- Carries one end of a suitcase's folding top handle.
- Datum: the lug's face towards the handle, on the case's top wall, below the pivot axis; x runs away from the handle.
- Pivot pin: 8 mm across and 9 mm long, 7 mm above the wall. The handle's leg runs 0.4 mm from the datum face.
- The wall is 1.9 mm ABS, backed inside by a 2 mm metal strip. Holes at x 11.6, y ±9.5 mm take 3.5 × 13 mm tapping screws from inside.
- Flat wall reaches x 33 mm, and 20 mm towards the broad face. The zip starts 16 mm the other way.
- The folded handle is 14 mm high, and the lug shouldn't stand above it.
- Pull: 25 N upward, half of the loaded case.
- 40 a year.

The lug is a plain block, 26 × 28 × 14 mm, printed from nylon powder. It is as high as the folded handle, and its 28 mm width stays on flat wall and 2 mm clear of the zip.

The pin turns in a blind bore, 8.3 mm across and 9 mm deep, so the closed end hides it and keeps the handle from shifting out. Above the bore 2.85 mm of nylon remains. Shear on its two sides is about 25 / (2 × 2.85 × 8.6) = 0.5 MPa.

The screws come up on either side of the bore. Their 2.8 mm pilots are 9.8 mm deep for the 9.1 mm of thread that passes wall and strip, and they end 4.2 mm below the top. No screw shows from outside. Rounded corners and a 1.5 mm top edge keep it from catching on other bags.

The model, in CadQuery:

```python
"""Handle lug. x = 0 faces the bail."""

import cadquery as cq

PRINT_PLAY = 0.3
SCREW_PILOT_D = 2.8
BACKED_PILOT_L = 9.8
STRIP_PITCH = (152, 19)
HANDLE_L = 128
HANDLE_T = 14
TRUNNION_D, TRUNNION_L, LUG, LUG_GAP = 8, 9, (26, 28), 0.4


def corners(pitch):
    return [(x * pitch[0] / 2, y * pitch[1] / 2) for y in (-1, 1) for x in (-1, 1)]


LUG_X = HANDLE_L / 2 + LUG_GAP

lug = (
    cq.Workplane("XY")
    .box(*LUG, HANDLE_T, centered=(False, True, False))
    .edges("|Z")
    .fillet(4)
    .faces(">Z")
    .edges()
    .fillet(1.5)
)
trunnion = (
    cq.Workplane("YZ", origin=(0, 0, HANDLE_T / 2))
    .circle((TRUNNION_D + PRINT_PLAY) / 2)
    .extrude(TRUNNION_L)
)
pilots = (
    cq.Workplane("XY")
    .pushPoints([(x - LUG_X, y) for x, y in corners(STRIP_PITCH) if x > 0])
    .circle(SCREW_PILOT_D / 2)
    .extrude(BACKED_PILOT_L)
)

result = lug.cut(trunnion).cut(pilots)
```
